Researchers want to hang a sample line or a small shackle under the ROV. Give them an eye for it.

It mounts on a flat, vertical, forward-facing pad of a plastic pylon. The pad takes two 2.9 mm thread-forming screws, 13 mm long, side by side at 10 mm pitch and 65 mm above the floor on which the vehicle stands. The pylon's underside is 4.5 mm below the screws. The eye must take a 4 mm pin and stay clear of the floor. The pylon also carries the sideways thruster, which runs both ways. Its duct ends 42 mm to the side of the eye's hole, and that end has no guard.

The load is up to 0.5 kg, doubled for snatches: 10 N, mostly downward but at times forward. It lives in sea water and gets knocked on decks. Quantity is 50 a year.

A flat plate does all of this, so it is laser-cut from 4 mm stainless 316 with no bend. The screw holes are 3.3 mm, and the screws keep 9 mm in the plastic.

A stem 4.5 mm wide drops to an eye 33 mm below the screws. That leaves 24 mm between pylon and eye for a shackle and fingers, and 27.5 mm to the floor. The hole is 4.5 mm, with 2.25 mm of metal round it. It sits 4 mm to one side of the stem.

A forward pull is the worst case, because it bends the plate across its thickness: 10 N x 33 mm / 12 mm³ = 28 MPa, a small part of the steel's yield. The plate is tumbled, which takes the edges off for the line, and then blackened.

One hazard stands: in reverse, the sideways thruster can draw a slack line through the open end of its duct, 42 mm away, into the propeller. No change to this plate cures that, so the controller's designer is asked for a setting that holds that thruster off, both ways, while anything hangs here. Nothing may hang from the eye until the controller has it, and the motors' power must be off before fingers go near.

The model, in FreeCAD:

```python
"""Hanger. Takes a sample line or a shackle; origin at its first screw, on the front face, with y up and z forward."""

import FreeCAD as App
import Part
from FreeCAD import Vector

CLEAR = {2: 2.4, 2.2: 2.7, 2.9: 3.3, 3: 3.4, 4: 4.5, 5: 5.5}
HANGER_T = 4
HANGER_PITCH = 10
HANGER_STEM, HANGER_EYE = (8, 4.5, 33), (4, 9, 4.5)     # x, width, length; x, outside, bore


def slot(x1, x2, y, width):
    r = width / 2
    wire = Part.Wire([
        Part.LineSegment(Vector(x1, y - r, 0), Vector(x2, y - r, 0)).toShape(),
        Part.Arc(Vector(x2, y - r, 0), Vector(x2 + r, y, 0), Vector(x2, y + r, 0)).toShape(),
        Part.LineSegment(Vector(x2, y + r, 0), Vector(x1, y + r, 0)).toShape(),
        Part.Arc(Vector(x1, y + r, 0), Vector(x1 - r, y, 0), Vector(x1, y - r, 0)).toShape(),
    ])
    return Part.Face(wire).extrude(Vector(0, 0, -HANGER_T))


stem_x, stem_w, drop = HANGER_STEM
hanger = slot(0, HANGER_PITCH, 0, HANGER_EYE[1] - 1)
stem = Part.makeBox(stem_w, drop, HANGER_T, Vector(stem_x - stem_w / 2, -drop, -HANGER_T))
eye = slot(HANGER_EYE[0], stem_x, -drop, HANGER_EYE[1])
hanger = hanger.multiFuse([stem, eye]).removeSplitter()

for x in (0, HANGER_PITCH):
    hanger = hanger.cut(Part.makeCylinder(CLEAR[2.9] / 2, HANGER_T, Vector(x, 0, -HANGER_T)))
hanger = hanger.cut(Part.makeCylinder(HANGER_EYE[2] / 2, HANGER_T, Vector(HANGER_EYE[0], -drop, -HANGER_T)))

result = hanger
Part.show(result)
```
